A robot's forearm is a tube with one of these at each end, joining it to the next casting. We need 2,000 a year.

Datum: the floor of the casting's recess, with distances toward the tube.
- The recess is Ø71 and 4 mm deep. Its floor has ten M3 threads on Ø61, in two groups of five at 30° pitch. A slot 4 mm wide in its wall, between the groups, fixes the angle.
- The tube starts at 12 mm. It is Ø75 outside, with a Ø70 bore 23 mm deep.
- The tube is already permanently fixed to both ends when it meets the castings, so nothing can be reached from inside. A spanner with 3 mm jaws can come from the side.
- An existing cover ring closes the side afterwards. It needs a Ø72 seat from 10 to 12 mm and a rim of about Ø70.9 below 6 mm.
- Wires pass through the middle.
- Bending: up to 207 N m.

With no access from inside, the screws have to be tightened from the side. I turn the part from 6061 bar and cut a 4 mm groove behind a 6 mm plate. Ten keyholes go through the plate: the hexagon heads pass the Ø6.8 ends, the flange twists by 11°, and the 3.4 mm slots lie under the washers. A 0.5 mm washer leaves 3.5 mm for the spanner.

The groove leaves a neck of Ø53 outside and Ø42 inside, the smallest full section. At 207 N m it sees 207,000 / 8,850 = 23 MPa, low for 6061-T6.

The rim is Ø70.88, loose enough to twist in the recess, with an M2 thread for a radial screw that meets the slot. Behind the Ø72 seat, a spigot of Ø69.9 and 22 mm length leaves 0.05 mm a side for adhesive in the tube. It is bored out to Ø63 to save weight.

The part in CadQuery (millimetres):

```python
"""Forearm flange. Z points toward the tube; the floor of the casting's recess lies at z = -59.5, and its slot at +X."""

import math
import cadquery as cq

WRIST_OFFSET = 102.5
LEAD = 0.5  # lead-in chamfer
BREAK = 0.3  # broken edge
FLANGE_PLAY = 0.06  # a side, off a flange that is twisted into its recess
BOND = 0.05  # a side, adhesive gap
PITCH = {2: 0.4}
CLEAR = {3: 3.4}
FACE_ANGLES = [side * a for side in (1, -1) for a in range(30, 151, 30)]  # the ten screws of an interface
LOCATOR = 2
LOCATOR_LENGTH = 4
LAND = 2  # a keyhole flange stands so far out of its recess: the cover ring lies on its rim

rim = 47
recess, flange_r, face_circle, face_screw, keyhole, twist = 4, 35.5, 61, 3, 6.8, 11
spanner_gap, ring_seat, ring_r, hub_r = 4, 2, 36, 26.5
FORE_SPIGOT_R, FORE_SPIGOT, FORE_BORE_R, FORE_RELIEF_R, FORE_WEB = 35, 22, 21, 31.5, 5
CHAMFER = 1

plate = recess + LAND
front = rim - recess - WRIST_OFFSET
lip = front + plate
mouth = lip + spanner_gap
end = mouth + ring_seat
tail = end + FORE_SPIGOT
web_top = mouth + FORE_WEB
outer_r = flange_r - FLANGE_PLAY
spigot = FORE_SPIGOT_R - BOND

profile = [
    (FORE_BORE_R, front + CHAMFER),
    (FORE_BORE_R + CHAMFER, front),
    (outer_r - BREAK, front),
    (outer_r, front + BREAK),
    (outer_r, lip),
    (hub_r, lip),  # the spanner's groove
    (hub_r, mouth),
    (ring_r, mouth),
    (ring_r, end),
    (spigot, end),
    (spigot, tail - CHAMFER),
    (spigot - CHAMFER, tail),
    (FORE_RELIEF_R + LEAD, tail),
    (FORE_RELIEF_R, tail - LEAD),
    (FORE_RELIEF_R, web_top),
    (FORE_BORE_R + CHAMFER, web_top),
    (FORE_BORE_R, web_top - CHAMFER),
]
flange = cq.Workplane("XZ").polyline(profile).close().revolve(360, (0, 0, 0), (0, 1, 0))

# One keyhole astride the X axis, then turned to each screw
slot_x = face_circle / 2 * math.cos(math.radians(twist / 2))
entry_y = face_circle / 2 * math.sin(math.radians(twist / 2))
cutter = (
    cq.Workplane("XY", origin=(0, 0, front))
    .moveTo(slot_x, 0)
    .slot2D(2 * entry_y + CLEAR[face_screw], CLEAR[face_screw], 90)
    .extrude(plate)
    .moveTo(slot_x, entry_y)
    .circle(keyhole / 2)
    .extrude(plate)
)
for angle in FACE_ANGLES:
    flange = flange.cut(cutter.rotate((0, 0, 0), (0, 0, 1), angle + twist / 2))

# Blind thread, with room for the tap past the screw and for the drill past the tap
run_out = round(1.5 * PITCH[LOCATOR] + 0.1, 1)
locator_thread = (
    cq.Workplane("YZ", origin=(outer_r, 0, front + recess / 2))
    .circle(LOCATOR / 2)
    .extrude(-(LOCATOR_LENGTH + run_out))
    .moveTo(0, 0)
    .circle((LOCATOR - PITCH[LOCATOR]) / 2)
    .extrude(-(LOCATOR_LENGTH + 2 * run_out))
)

result = flange.cut(locator_thread)
```
